Closing the inner end of a driven rail wheel's bearing housing, this cap keeps grease in and scale dust out where an 80 mm shaft turns through it, in a seal of 80 x 100 x 10 mm. From the housing's outer face, whose diameter is 268 mm with a 180.04 mm bore, the bearing's locating ring lies 26 mm in and must be kept from moving out under 15 kN, and a turning clamp plate of 128 mm reaches to 10 mm below the face with its screw heads; outside, a turning coupling hub begins at 25 mm. Six M16 bolts pass on a 119 mm radius, 50 degrees apart, the top two 25 degrees either side of upright, which leaves a gap of 110 degrees at the bottom; a grease elbow M10 x 1 sits 66 mm above the centre, and the need is 20 a year.

The shape is a round dish with a flange, hollow inside, so it is sand-cast in ductile iron and turned where it fits. Turning it from solid would cut most of the metal away.

The flange is 268 across and 14 thick, which leaves 11 to the coupling's hub. A spigot of 179.88 centres the cap in the housing. It is 25.8 long and so stops 0.2 short of the locating ring: the bolts pull the flange tight on the housing, and the bearing can shift by no more than that. Its wall is 8 thick and sees 15 kN on about 4,290 mm², or 3.5 MPa.

Inside, a pocket of 164, 22 deep, clears the turning screw heads by 6. The seal's seat is bored from outside, 100 across and 10 deep, so the seal ends flush and, once the coupling's hub is drawn off the shaft, can be changed without opening the bearing. Behind it a lip with an 84 hole stops the seal and clears the shaft by 2.

CAD program (FreeCAD, mm):

```python
"""Seal cap."""

import math
import FreeCAD as App
import Part
from FreeCAD import Vector

PLATE = 12
HEAVY = 30
GIRDER_W = 256
SLIP = 0.06
BEARING = (110, 180, 56)  # 23122 C3 spherical roller bearing: seats r6 and G7
BEARING_Z = (GIRDER_W - PLATE - BEARING[2]) / 2
BEARING_END, FLOAT = BEARING_Z + BEARING[2], 2  # the outer bearing floats each way; two rings fill this room at the inner one
STUB_SEAL = (80, 100, 10)
BOSS_Z = (GIRDER_W - PLATE - HEAVY) / 2
SPOT_FACE = (272, 3)
HOUSING_D = 268
HOUSING_Z1 = BOSS_Z + HEAVY - SPOT_FACE[1]
HOUSING_FLANGE = 44
CAP_Z, CAP_T, CAP_FLOAT, CAP_ROOM = HOUSING_Z1 + HOUSING_FLANGE, 14, 0.2, (164, 22)
CAP_SPIGOT = CAP_Z - BEARING_END - FLOAT - CAP_FLOAT
GREASE_PORT = (0, 66)
STUB_HOLE = 84
LEAD = 1
METRIC = {3: (5.5, 2, 2.4, 0.5, 3.2), 4: (7, 2.8, 3.2, 0.7, 4.5), 6: (10, 4, 5.2, 1, 6.6), 8: (13, 5.3, 6.8, 1.25, 9), 10: (16, 6.4, 8.4, 1.5, 11), 12: (18, 7.5, 10.8, 1.75, 13.5),
          16: (24, 10, 14.8, 2, 17.5), 20: (30, 12.5, 18, 2.5, 22), 24: (36, 15, 21.5, 3, 26), 30: (46, 18.7, 25.6, 3.5, 33)}


def polar(r, angle):
    return r * math.cos(math.radians(angle)), r * math.sin(math.radians(angle))


def clear(d):
    return METRIC[d][4]


HOUSING_BOLTS = [polar(119, -35 + 50 * k) for k in range(6)]  # 50 degrees apart, with a gap of 110 at the bottom


def section(points):
    """Half a section through a round piece, as (radius, z)."""
    corners = [Vector(r, 0, z) for r, z in points]
    return Part.Face(Part.makePolygon(corners + corners[:1]))


def cap_outline():
    """(radius, z) from the spigot's end to the outer face; z = 0 bears on the housing."""
    spigot = (BEARING[1] - 2 * SLIP) / 2
    return [(spigot - LEAD, -CAP_SPIGOT), (spigot, LEAD - CAP_SPIGOT), (spigot, 0), (HOUSING_D / 2, 0), (HOUSING_D / 2, CAP_T - 2), (HOUSING_D / 2 - 2, CAP_T)]


def cap(middle):
    floor = CAP_ROOM[1] - CAP_SPIGOT
    profile = section([*cap_outline(), *middle, (middle[-1][0], floor), (CAP_ROOM[0] / 2, floor), (CAP_ROOM[0] / 2, -CAP_SPIGOT)])
    body = profile.revolve(Vector(0, 0, 0), Vector(0, 0, 1), 360)
    holes = [Part.makeCylinder(clear(16) / 2, CAP_T, Vector(x, y, 0)) for x, y in HOUSING_BOLTS]
    holes.append(Part.makeCylinder(5, CAP_SPIGOT + CAP_T, Vector(*GREASE_PORT, -CAP_SPIGOT)))
    return body.cut(holes)


seat, floor = STUB_SEAL[1] / 2, CAP_T - STUB_SEAL[2]

result = cap([(seat + LEAD, CAP_T), (seat, CAP_T - LEAD), (seat, floor), (STUB_HOLE / 2, floor)])
Part.show(result)
```
